- Weather cover over the electronics on top of a facade washing drone. It comes off for service.
- Datum: centre of the cover's footprint, on the flat deck plate; x forward, y left.
- Under it: a hatch 84 × 110 mm centred at x = -38; a radio 56 × 40 × 24 mm at (48, -28), with ears 72 mm long overall; a beacon 38 × 28 × 14 mm at (46, 30).
- Two rod antennas with M8 studs stand on its right wall at x = -24 and 42, 55 mm above the cover's foot. Each needs a flat seat for a 14 mm seal. They weigh 20 g each and are 220 mm long.
- The deck ends at y = ±112. A mast foot begins 146 mm behind the datum.
- A foam gasket seals it to the deck, IP65.
- Sun, rain, detergent. It must let radio waves through.
- 150 a year, with no money for an injection mould.

Radio waves rule out metal, and sun favours ASA. Vacuum forming over a raised tool suits 150 a year: the tool is cheap, and the flange is trimmed on the router.

- The dome is 184 × 170 mm at its foot, which takes in hatch, radio and beacon.
- It is 76 mm high. The side wall stays flat to about 64 mm, just above the antenna seals, which reach 62 mm.
- Walls lean 3° so that it leaves the tool. Corners of 30 mm, a 12 mm top edge and a 3 mm root keep the sheet from being drawn thin at sharp edges.
- The wall is 2 mm on average. Forming draws the sheet from about 396 to 812 cm², twice its area, so it must start 4 mm thick. The top stays thicker than 2 mm and the side walls come out thinner.
- A flange 13 mm wide covers the gasket. Eight M3 holes lie at most about 111 mm apart, to keep the flange from lifting between them.
- The antenna holes are 8.3 mm and square to the leaning wall, so the seals lie flat.

The part in build123d (millimetres):

```python
"""Canopy. Its origin is on the flange's underside, which spacers in the gasket hold 2 mm above the deck plate."""

import math
from build123d import *

CORNERS = [(1, -1), (1, 1), (-1, 1), (-1, -1)]  # front right, front left, rear left, rear right
CLEAR = {3: 3.4, 4: 4.5}  # clearance holes
PANEL_PLAY = 0.3  # of studs in plastic walls
CANOPY = (184, 170, 76)
CANOPY_R = 30
CANOPY_TOP_R = 12
CANOPY_DRAFT, CANOPY_WALL, CANOPY_FLANGE, CANOPY_ROOT_R = 3, 2, 13, 3
CANOPY_SCREWS = [(-12, -93), (-12, 93), (-100, 0), (100, 0), *((i * 97, j * 70) for i, j in CORNERS)]
AERIAL_XS = (-24, 42)
AERIAL_Z = 55
AERIAL_STUD = 8
CUT = Mode.SUBTRACT


def canopy_plan(inset):
    with BuildSketch() as plan:
        RectangleRounded(CANOPY[0] - 2 * inset, CANOPY[1] - 2 * inset, CANOPY_R - inset)
    return plan.sketch


def canopy_form(inset, beyond=CANOPY_FLANGE, below=CANOPY_WALL):
    """The dome on its flange, as a solid: its outside, or so far inside it."""
    foot, slope = CANOPY_WALL - inset, math.tan(math.radians(CANOPY_DRAFT))
    with BuildPart() as dome:
        extrude(Plane.XY.offset(foot) * canopy_plan(inset * (1 - slope)), amount=CANOPY[2] - CANOPY_WALL, taper=CANOPY_DRAFT)
        fillet(dome.faces().sort_by(Axis.Z)[-1].edges(), CANOPY_TOP_R - inset)
        extrude(Plane.XY.offset(foot) * canopy_plan(-beyond), amount=-below)
        fillet(dome.faces().filter_by(Axis.Z).sort_by(Axis.Z)[1].inner_wires()[0].edges(), CANOPY_ROOT_R + inset)
    return dome.part


AERIAL_Y = (AERIAL_Z - CANOPY_WALL) * math.tan(math.radians(CANOPY_DRAFT)) - CANOPY[1] / 2
AERIAL_SEATS = [Pos(x, AERIAL_Y, AERIAL_Z) * Rot(90 - CANOPY_DRAFT, 0, 0) for x in AERIAL_XS]

with BuildPart() as canopy:
    add(canopy_form(0))
    add(canopy_form(CANOPY_WALL), mode=CUT)
    with Locations(*CANOPY_SCREWS):
        Cylinder(CLEAR[3] / 2, 2 * CANOPY_WALL, mode=CUT)
    with Locations(*AERIAL_SEATS):
        Cylinder((AERIAL_STUD + PANEL_PLAY) / 2, 3 * CANOPY_WALL, mode=CUT)

result = canopy.part
```
